Needed: 30 a year of the arm that holds the free end of a robot's waist axle and anchors the spring that balances its leaning body.

Datum: the axle's line; y runs back, z up, in mm.

- The arm's inner face lies 31.8 from the robot's middle, on the robot's right; the waist turns 0.8 inside it.
- Axle bearing at (0, 0): 21 outside, 5 wide, with a flange on the inner side. Load up to 300 N downward, of which the spring's coil gives 130.
- Spring: its 3.5 mm leg pushes upward with 137 N on a 4 x 12 steel pin at (39.7, 9.6). The leg's centre is 2 inside the inner face.
- Mounting plate from y = 79 to 87, with M4 threads at (83, ±11) and a 2 mm dowel at (83, 0).
- A cover behind the arm has M3 threads at (51, 11.5) and (74.5, -11.5).
- Hands pass the outer side. Low weight matters.

The part is a cantilever, 83 mm from its screws to the bearing, with a steel pin loaded from one side. A 5 mm plate of aluminium 6061-T6, milled from flat bar and anodised black, does this without tooling.

It is 34 mm high and ends in a 17 mm radius round the bearing. The bearing goes in from the inner side, so that its flange rests on the face.

A pocket and a window lighten it. The pocket, 18 x 24 mm, lies in front and is milled from the inner side. Open, it would let a fingertip through to the waist that turns 0.8 mm behind it, so a floor of 1.2 mm is left outside, which weighs 1.3 g. The window reaches only from z = -12 to 6, because the spring's pin needs solid metal round it. At that window's end bearing and pin together make 300 × 0.07 − 137 × 0.03 = 17 N m. Shared by two rails 26 mm apart, it puts about 26 MPa into the lower one, 5 x 5 mm. The rails also bend under the shear force, 300 − 137 = 163 N, over half of the window's 32.5 mm. The upper one, 5 x 11 mm, takes nearly all of it: 163 × 16.25 / 101 = 26 MPa, and 12 more from the moment. The lower one's share, a twelfth, adds 11 MPa to its 26. The higher sum, 38 MPa, is a sixth of the 240 at which 6061-T6 yields. At the pocket the floor carries the shear force, at 300 / (1.2 × 24) = 10 MPa, and the moment puts 14 into the rails.

The pin's hole goes through at 4.05 mm, for bonding. The pin then ends flush outside and stands 7 mm inward, past the leg. All screw heads are sunk.

Because hands pass the arm, its outer edges are broken by 0.5 mm, round the window and the bearing's hole too. The rear end needs more: the M4 countersinks, 8.96 wide and 4 mm from it, nick it by 0.5 mm, and would use up a bevel of that size and leave a sharp edge. The bevel there is 1.5 mm, of which 0.5 is left at the nicks. The M4 heads, though sunk in the outer face, stand about 1 mm out of this bevel, so their rims are rounded with a file before they go in.

The model, in FreeCAD:

```python
"""Idler yoke. Holds the bearing at the axle's free end and the balance spring's anchor pin.
The axle's line is the x axis; x = 0 is the robot's middle, and the arm lies at -x, on the robot's right."""

import math
import FreeCAD as App
import Part
from FreeCAD import Vector

BOND = 0.05  # on the diameter of a machined seat for a bonded sleeve or dowel, or of a pilot
PRESS = 0.01
RUN = 0.8  # between links that pass each other
FLAT_HEAD = {2: (4.48, 1.3), 2.5: (5.6, 1.5), 3: (6.72, 2), 4: (8.96, 2.5), 5: (11.2, 3)}  # ISO 10642: head, key
CLEARANCE = {2: 2.4, 2.5: 2.9, 3: 3.4, 4: 4.5, 5: 5.5}
COUNTERBORE = {2: 4.3, 2.5: 5.2, 3: 6.5}
DOWEL_SLIP = 2.1
PIN_D = 4  # the balance spring's anchor pin
F6801_OUTSIDE = 21
WAIST_CHEEK = 31
YOKE_X, YOKE_T, YOKE_R = WAIST_CHEEK + RUN, 5, 17
PLATE_Y = 79
PLATE_T = 8
YOKE_POCKET, YOKE_WINDOW = (15, 33, -12, 12, 5.5), (37.5, 70, -12, 6, 5.5)  # in the idler yoke
YOKE_SKIN = 1.2  # the pocket's floor, which keeps fingertips off the waist
EDGE, REAR_EDGE = 0.5, 1.5  # bevels of the outer edges; the M4 countersinks leave 0.5 of the second
SPRING_WIRE = 3.5
SPRING_ANGLE = 70
SPRING_LEGS = (30, 38)
ROLLER_R = 17.1
X, Z = Vector(1, 0, 0), Vector(0, 0, 1)
FAR = 200


def polar(r, angle):
    return r * math.cos(math.radians(angle)), r * math.sin(math.radians(angle))


def prism(u0, u1, v0, v1, r, start, end):
    """A block along x with rounded corners, over y = u0 to u1 and z = v0 to v1."""
    block = Part.makeBox(end - start, u1 - u0, v1 - v0, Vector(start, u0, v0))
    return block.makeFillet(r, [e for e in block.Edges if e.BoundBox.XLength > 1])


def rod(d, start, end, y=0, z=0):
    """A cylinder along x."""
    return Part.makeCylinder(d / 2, end - start, Vector(start, y, z), X)


# The spring's leg and the pin beside it, seen across x
leg, drop = SPRING_LEGS[1] - 4, ROLLER_R + SPRING_WIRE + PIN_D / 2
c, s = polar(1, SPRING_ANGLE)
SPRING_PIN = (leg * s + drop * c, drop * s - leg * c)
YOKE_SPOTS, YOKE_DOWEL = [(PLATE_Y + PLATE_T / 2, z) for z in (-11, 11)], (PLATE_Y + PLATE_T / 2, 0)
HIP_COVER_SPOTS = [(51, 11.5), (74.5, -11.5)]

inner, outer, end = -YOKE_X, -YOKE_X - YOKE_T, PLATE_Y + PLATE_T


def yoke_outline():
    """Across x: from the axis to the plate."""
    r = 3
    flat, mid = end - r, r * math.sqrt(0.5)

    def p(y, z):
        return Vector(outer, y, z)

    return Part.Face(Part.Wire([
        Part.LineSegment(p(0, -YOKE_R), p(flat, -YOKE_R)).toShape(),
        Part.Arc(p(flat, -YOKE_R), p(flat + mid, -YOKE_R + r - mid), p(end, -YOKE_R + r)).toShape(),
        Part.LineSegment(p(end, -YOKE_R + r), p(end, YOKE_R - r)).toShape(),
        Part.Arc(p(end, YOKE_R - r), p(flat + mid, YOKE_R - r + mid), p(flat, YOKE_R)).toShape(),
        Part.LineSegment(p(flat, YOKE_R), p(0, YOKE_R)).toShape(),
        Part.Arc(p(0, YOKE_R), p(-YOKE_R, 0), p(0, -YOKE_R)).toShape(),
    ]))


yoke = yoke_outline().extrude(X * YOKE_T)

# The bearing's seat with its lead-in, the dowel's hole and the window
seat_r, lead = (F6801_OUTSIDE - PRESS) / 2, 0.3
yoke = yoke.cut(rod(2 * seat_r, -FAR, 0))
yoke = yoke.cut(Part.makeCone(seat_r, seat_r + lead, lead, Vector(inner - lead, 0, 0), X))
yoke = yoke.cut(rod(DOWEL_SLIP, -FAR, 0, *YOKE_DOWEL))
yoke = yoke.cut(prism(*YOKE_WINDOW, -FAR, 0))

yoke = yoke.makeChamfer(EDGE, [e for e in yoke.Edges if e.CenterOfMass.x < outer + 0.01])  # hands pass the outer side

# M4 flat heads, flush with the outer side
r, top = CLEARANCE[4] / 2, FLAT_HEAD[4][0] / 2
for y, z in YOKE_SPOTS:
    yoke = yoke.cut(rod(2 * r, -FAR, 0, y, z))
    yoke = yoke.cut(Part.makeCone(top, r, top - r, Vector(outer, y, z), X))

# M3 cap heads, which clamp 2 of the arm
for y, z in HIP_COVER_SPOTS:
    yoke = yoke.cut(rod(CLEARANCE[3], -FAR, 0, y, z))
    yoke = yoke.cut(rod(COUNTERBORE[3], -FAR, inner - 2, y, z))

yoke = yoke.cut(rod(PIN_D + BOND, -FAR, 0, *SPRING_PIN))
yoke = yoke.cut(prism(*YOKE_POCKET, outer + YOKE_SKIN, 0))

bevel = Part.Face(Part.makePolygon([
    Vector(outer - 1, end - REAR_EDGE - 1, -FAR),
    Vector(outer + REAR_EDGE + 1, end + 1, -FAR),
    Vector(outer - 1, end + 1, -FAR),
    Vector(outer - 1, end - REAR_EDGE - 1, -FAR),
]))
yoke = yoke.cut(bevel.extrude(Z * (2 * FAR)))  # the rear end's bevel

result = yoke.removeSplitter()
Part.show(result)
```
